- Plugs the end of a hand rail into a socket, so that rail and tray come off a robot with one screw at each end.
- Datum: the socket's mouth, inward negative.
- Socket: 22 mm bore, 47 deep, with a 5.5 mm hole from below at −15 for an M5 screw.
- Rail: the end of a steel elbow, bevelled 0.8 mm, 25 mm outside and 20 inside, at +4. The joint is permanent.
- Load: 140 N·m of bending at the mouth, in the vertical plane, when someone leans on the loaded tray.
- Used outdoors and unplugged often.
- 120 a year.

Bending at the socket's mouth and at the weld sets this part, so it is solid S355 bar, turned in two chuckings.

The plug is 21.8 mm across, 0.2 under the bore, so it still slides when dirty. It is 38 mm long with a chamfered nose. At the mouth it sees 140,000 / 1,017 mm³ = 138 MPa. The M5 cross hole at −15 weakens it top and bottom, but there the moment has dropped to about 85 N·m: 85,000 / 621 mm³ = 137 MPa, no more than at the mouth. The hole's edges see about twice that, some 280 MPa, still under the steel's 355 MPa.

A 25 mm collar, 4 mm long, stops against the mouth and matches the elbow's outside for a flush weld. Beyond it a 19.4 mm pilot, 3 mm long, centres the elbow. The cross hole is drilled and tapped after welding, in a jig, so both ends line up with their sockets.

Dressed flush, the weld sees 140,000 / 906 mm³ = 155 MPa if it fuses the elbow's whole 2.5 mm wall. But against a square collar only the elbow's 0.8 mm bevel would be sure to fill, and that thin ring would see 140,000 / 357 mm³ = 392 MPa, over the steel's 355 MPa. So the collar's edge at the elbow has a 2 mm bevel at 45°, which leaves 2 mm of the collar at its full 25 mm. The weld must reach the root, 0.5 mm below the bevel; if it fell short there, the 2 mm ring would see 140,000 / 770 mm³ = 182 MPa.

With a solid spigot at each end the rail would also be airtight, and its heated air would blow through the last weld. So a 3 mm vent hole runs along the spigot's whole axis, drilled from both ends in the two chuckings. There it takes next to no strength in bending.

Outdoors, a bare dry plug would rust fast in its socket. Paint is no cure: at about 0.07 mm on each of four faces it takes 0.28 mm, more than the 0.2 mm play. So the plug is masked when the rail is painted, and greased each time it goes in. The socket's designer is asked to mask its 22 mm bore too.

The part in FreeCAD (millimetres):

```python
"""Rail spigot. Welded into an elbow, it plugs into the post's sleeve: with two screws out, rail and tray come off the posts."""

import FreeCAD as App
import Part
from FreeCAD import Vector

POST_W = 40
HANDRAIL_D = 25
HANDRAIL_WALL = 2.5
HANDRAIL_BEND = 45
HANDRAIL_Y = 116
SLEEVE_D, SLEEVE_L = 28, 47
SLEEVE_WALL, SPIGOT_L, SPIGOT_PLAY, SPIGOT_PILOT, RAIL_SCREW_AT = 3, 38, 0.2, 3, 15
SPIGOT_BEVEL, SPIGOT_VENT = 2, 3  # lets the weld reach its root, and lets out the air that it heats


def turned(outline):
    """A round piece, from the (radius, z) corners of its half section."""
    points = [Vector(r, 0, z) for r, z in outline]
    section = Part.Face(Part.makePolygon(points + points[:1]))
    return section.revolve(Vector(0, 0, 0), Vector(0, 0, 1), 360)


ELBOW_Y = HANDRAIL_Y - HANDRAIL_BEND
SLEEVE_MOUTH, SLEEVE_BORE = POST_W / 2 + SLEEVE_L, SLEEVE_D - 2 * SLEEVE_WALL
SPIGOT_R, SPIGOT_COLLAR, ELBOW_BORE = (SLEEVE_BORE - SPIGOT_PLAY) / 2, ELBOW_Y - SLEEVE_MOUTH, HANDRAIL_D / 2 - HANDRAIL_WALL
SPIGOT_PLUG = [(SPIGOT_R - 1, -SPIGOT_L), (SPIGOT_R, 1 - SPIGOT_L), (SPIGOT_R, 0), (HANDRAIL_D / 2, 0)]  # masked from paint, and greased
SPIGOT_WELD = [(ELBOW_BORE - 0.8, SPIGOT_COLLAR + SPIGOT_PILOT), (ELBOW_BORE - 0.3, SPIGOT_COLLAR + SPIGOT_PILOT - 0.5), (ELBOW_BORE - 0.3, SPIGOT_COLLAR),
               (HANDRAIL_D / 2 - SPIGOT_BEVEL, SPIGOT_COLLAR), (HANDRAIL_D / 2, SPIGOT_COLLAR - SPIGOT_BEVEL)]

spigot = turned([(0, -SPIGOT_L), *SPIGOT_PLUG, *SPIGOT_WELD[::-1], (0, SPIGOT_WELD[0][1])])
vent = Part.makeCylinder(SPIGOT_VENT / 2, 2 * SPIGOT_L, Vector(0, 0, -SPIGOT_L - 1))
screw_hole = Part.makeCylinder(5 / 2, 2 * HANDRAIL_D, Vector(0, -HANDRAIL_D, -RAIL_SCREW_AT), Vector(0, 1, 0))
spigot = spigot.cut(vent).cut(screw_hole)

result = spigot
Part.show(result)
```
